A drone's motor controller has four hot transistor groups on its underside. This piece shares their heat and gives it to the air below. Origin: the middle of the board's four fixings; x across, y rearward.

1. Soft self-adhesive pads, 8 x 19 mm, cover the groups at x = ±9.6, y = ±29.4, and reach 2 mm below the board.
2. The board's underside is 6 mm above a deck, which has air windows under the pads. Air must pass between.
3. Rubber grommets, 6 mm across, stand at x, y = ±15.25 and reach 2 mm below the board. Steel nuts, 6.4 mm across corners, fill the 4 mm from there to the deck.
4. A coil hangs down at 0, -34.2. Keep 3 mm round its centre free.
5. Capacitor joints stand down at 0, 24.5 and 0, 35.1. Keep 8 x 2.5 mm free at each, the long way across.
6. Another part begins at y = 40.2.
7. 3,000 a year, outdoors.

One flat plate joins all four groups, so that a hard-worked channel can use the whole surface: about 2,000 mm² on each face, against 608 mm² of pads. Aluminium sheet conducts well and is cut to outline by laser, with no forming.

Of the 6 mm under the board, the pads take 2. A 2 mm plate leaves 2 mm for air above the deck.

The plate is 28 mm wide and 78.8 mm long, which covers the pads with 0.4 to 0.5 mm to spare and stops 0.8 mm short of the part behind. Round bites of 4.5 mm radius clear the grommets by 1.5 mm and the nuts' corners by 1.3 mm, and just miss the pads. An open notch 7 mm wide clears the coil, and two slots of 9 x 4 mm clear the capacitors' joints, which would short on bare metal.

The plate is anodised black, which also helps it to radiate.

The part in FreeCAD (millimetres):

```python
"""Heat spreader. Lies under the four bridges, over the deck's cooling windows."""

import FreeCAD as App
import Part
from FreeCAD import Vector

STACK_PITCH = 30.5
GROMMET_D = 6
PHASE_Y = 29.4
SPREADER_W = 28
SPREADER_T = 2
GAP_PAD = (8, 19, 2)
CAPACITORS = ((0, 24.5), (0, 35.1))
COIL_AT = (0, -34.2)


def both_sides(points):
    return [(side * x, y) for x, y in points for side in (1, -1)]


STACK_HOLES = both_sides([(STACK_PITCH / 2, -STACK_PITCH / 2), (STACK_PITCH / 2, STACK_PITCH / 2)])


def slot(x, y, length, width, height):
    """An upright slot along x, centred on (x, y), with its overall length."""
    r = width / 2
    c = length / 2 - r
    outline = Part.Wire([
        Part.LineSegment(Vector(x - c, y - r, 0), Vector(x + c, y - r, 0)).toShape(),
        Part.Arc(Vector(x + c, y - r, 0), Vector(x + c + r, y, 0), Vector(x + c, y + r, 0)).toShape(),
        Part.LineSegment(Vector(x + c, y + r, 0), Vector(x - c, y + r, 0)).toShape(),
        Part.Arc(Vector(x - c, y + r, 0), Vector(x - c - r, y, 0), Vector(x - c, y - r, 0)).toShape(),
    ])
    return Part.Face(outline).extrude(Vector(0, 0, height))


length = 2 * PHASE_Y + GAP_PAD[1] + 1
plate = Part.makeBox(SPREADER_W, length, SPREADER_T, Vector(-SPREADER_W / 2, -length / 2, 0))

for x, y in STACK_HOLES:
    hole = Part.makeCylinder(GROMMET_D / 2 + 1.5, SPREADER_T, Vector(x, y, 0))
    if x < 0:  # keeps the cylinder's seam outside the plate
        hole.rotate(Vector(x, y, 0), Vector(0, 0, 1), 180)
    plate = plate.cut(hole)

# clears the gate supply's coil
plate = plate.cut(Part.makeBox(7, 14, SPREADER_T, Vector(-7 / 2, COIL_AT[1] - 4 - 14 / 2, 0)))
plate = plate.removeSplitter()

# all upright edges are corners of the outline
corners = [e for e in plate.Edges if e.BoundBox.ZLength > SPREADER_T / 2]
plate = plate.makeFillet(1.5, corners)

for x, y in CAPACITORS:
    plate = plate.cut(slot(x, y, 9, 4, SPREADER_T))

result = plate
Part.show(result)
```
